We want to measure all three forces and three torques between a robot's wrist and its tool, with bonded strain gauges. Design the metal element that they sit on.

It stands with its middle on a fixed base, whose top face is zero. That base has a pilot of 19.95 mm diameter, 2.5 mm high, holes for six M6 screws from below on a 36 mm circle, the first at 30°, and a hole for a 3 mm pin on that circle at 0°. The base's face extends to R52 and must not be touched elsewhere.

The tool's flange sits on top at 14 mm, and is hollow inside R44. It has a bore of 106 mm, eight M4 threads on a 97 mm circle, the first at 22.5°, and a pin hole at 0°. The M4 heads, 4 mm high, come from below. A cable runs up the axis.

The tool's load is 300 N, 157 mm above zero, and twist may reach 150 Nm. Gauges need a flat face. We make 1,500 a year.

To sense six loads, the metal must bend in a known way under each of them. A hub and a rim joined by four spokes do that, and one flat top face takes all the gauges.

The spokes are 10 mm wide and 9 mm high, and about 18 mm long. The load tilts the hub with 300 N x 148 mm = 44 Nm. Two spokes take most of that, at roughly 45 MPa or 0.06% strain, a clear signal. A twist of 150 Nm gives some 70 MPa. Both are far below the yield of 7075-T6. Corners of 4.5 mm radius ease the spokes' ends.

The body is turned, then the windows and holes are milled. The hub reaches 5 mm lower than the rim, so the M4 heads hang free over the base with 1 mm to spare. The hub is tapped right through for the M6 screws. The rim has 0.025 mm of play a side in the flange, and each pin has a tight hole here.

The part in FreeCAD (millimetres):

```python
"""Sensor body. The base's top face, zero in the brief, lies at z = 13 here."""

import math
import FreeCAD as App
import Part
from FreeCAD import Vector

LEAD_IN = 0.5
EDGE = 0.3
SLIP = 0.025  # a side, between the rim and the flange's bore
CLEARANCE = {2.5: 2.9, 3: 3.4, 4: 4.5, 5: 5.5, 6: 6.6, 8: 8.5, 10: 11}
DOWEL_D = 3
SENSOR_Z = 13
SENSOR_RIM_Z = 18
SENSOR_TOP = 27
SENSOR_BORE, SENSOR_HUB, SENSOR_RIM, SENSOR_R = 10, 24, 43, 53
SPOKES, SPOKE_WIDTH, WINDOW_CORNER = 4, 10, 4.5
HUB_SCREWS = 6
HUB_SCREW_R = 18
RIM_SCREWS = 8
RIM_SCREW_R = 48.5
ORIGIN = Vector(0, 0, 0)
UP = Vector(0, 0, 1)


def polar(r, angle, z=0):
    return Vector(r * math.cos(math.radians(angle)), r * math.sin(math.radians(angle)), z)


def around(count, start=0):
    return [start + 360 * k / count for k in range(count)]


def turned(profile):
    """Revolves a profile of corners (r, z) about the z axis."""
    points = [Vector(r, 0, z) for r, z in profile]
    return Part.Face(Part.makePolygon(points + points[:1])).revolve(ORIGIN, UP, 360)


def drills(spots, d, depth):
    return [Part.makeCylinder(d / 2, depth, spot, UP) for spot in spots]


def hub_spots(z):
    return [polar(HUB_SCREW_R, a, z) for a in around(HUB_SCREWS, 30)]


def rim_spots(z):
    return [polar(RIM_SCREW_R, a, z) for a in around(RIM_SCREWS, 22.5)]


def sensor_body_profile():
    rim = SENSOR_R - SLIP
    return [
        (SENSOR_BORE, SENSOR_Z + LEAD_IN), (SENSOR_BORE + LEAD_IN, SENSOR_Z),
        (SENSOR_HUB - EDGE, SENSOR_Z), (SENSOR_HUB, SENSOR_Z + EDGE),
        (SENSOR_HUB, SENSOR_RIM_Z),
        (rim - EDGE, SENSOR_RIM_Z), (rim, SENSOR_RIM_Z + EDGE),
        (rim, SENSOR_TOP - LEAD_IN), (rim - LEAD_IN, SENSOR_TOP),
        (SENSOR_BORE + LEAD_IN, SENSOR_TOP), (SENSOR_BORE, SENSOR_TOP - LEAD_IN),
    ]


def sensor_windows():
    ring = Part.makeCylinder(SENSOR_RIM, SENSOR_TOP).cut(Part.makeCylinder(SENSOR_HUB + 1, SENSOR_TOP))
    spoke = Part.makeBox(SENSOR_R, SPOKE_WIDTH, SENSOR_TOP, Vector(0, -SPOKE_WIDTH / 2, 0))
    windows = ring.cut([spoke.rotated(ORIGIN, UP, a) for a in around(SPOKES)])
    return [
        window.makeFillet(WINDOW_CORNER, [e for e in window.Edges if e.BoundBox.ZLength > SENSOR_TOP / 2])
        for window in windows.Solids
    ]


def sensor_body_holes():
    hub, rim = SENSOR_TOP - SENSOR_Z, SENSOR_TOP - SENSOR_RIM_Z
    return (
        drills(hub_spots(SENSOR_Z), 6, hub)
        + drills(rim_spots(SENSOR_RIM_Z), CLEARANCE[4], rim)
        + drills([Vector(HUB_SCREW_R, 0, SENSOR_Z)], DOWEL_D, hub)
        + drills([Vector(RIM_SCREW_R, 0, SENSOR_RIM_Z)], DOWEL_D, rim)
    )


sensor = turned(sensor_body_profile())
sensor = sensor.cut(sensor_windows())
sensor = sensor.cut(sensor_body_holes())

result = sensor.removeSplitter()
Part.show(result)
```
